When the 960 kg vehicle is dead, someone has to drag it away by one end. Please design the towing point; there is one at each end, so 80 a year.

Heights are from the floor and distances from the vehicle's middle. It attaches to the flat underside, at 182 mm, of a steel cross tube that spans 680 to 740 mm and has corners of 7.5 mm radius. The bumper's underside is at 190 mm, and the vehicle's end face at 850 mm. Stay inside that face and above 160 mm, because safety scanners look out below.

The tow hook is 25 mm thick and should engage at 800 mm. Take 4 kN, which covers dragging with both wheel brakes shut, up to 20° downward or straight to the side. Floors are wet with coolant.

The pull is modest, but it acts 67.5 to 82.5 mm out from the end of the tube's flat, at 732.5 mm, depending on where the hook bears in its hole, so bending decides. I use a flat S235 plate, 150 × 70 × 12 mm, laser cut and welded under the tube.

- **Downward:** 4,000 × sin 20° × 82.5 = 113 N m on 70 × 12² / 6 = 1,680 mm³ gives 67 MPa; the pull along the plate adds 4.
- **Sideways:** 270 N m on 12 × 70² / 6 = 9,800 mm³ gives 28 MPa.

Both are far below the 235 MPa yield. The 30 mm hole gives the hook 5 mm of play. With 30 mm outer corners, 20 to 22 mm of steel surrounds it.

The plate laps 55 mm under the tube and stops 5 mm short of its inner edge. That is 2.5 mm past the flat, so the end weld has no ledge: it must fill the hollow under the tube's rounded corner, where the gap at the plate's end is 0.4 mm. Its outer end lies at 835 mm, inside the vehicle's face. Tumbling takes off the cut edges before coating.

The model, in FreeCAD:

```python
"""Tow lug. The origin is the hole's centre on the plate's underside, 800 mm from the vehicle's middle and 170 mm above the floor; x points outward and z up."""

import FreeCAD as App
import Part
from FreeCAD import Vector

CASTOR_PLATE = 12
TOW_LUG = (150, 70)
TOW_HOLE = 30


def upright_edges(shape, x):
    """Finds the straight edges along z at the plate's corners with the given x."""
    return [
        e for e in shape.Edges
        if e.BoundBox.ZLength > CASTOR_PLATE / 2 and abs(e.CenterOfMass.x - x) < 0.01
    ]


def make_tow_lug():
    long, wide = TOW_LUG
    lug = Part.makeBox(long, wide, CASTOR_PLATE, Vector(wide / 2 - long, -wide / 2, 0))
    lug = lug.makeFillet(4, upright_edges(lug, wide / 2 - long))
    lug = lug.makeFillet(30, upright_edges(lug, wide / 2))
    return lug.cut(Part.makeCylinder(TOW_HOLE / 2, CASTOR_PLATE))


result = make_tow_lug()
Part.show(result)
```
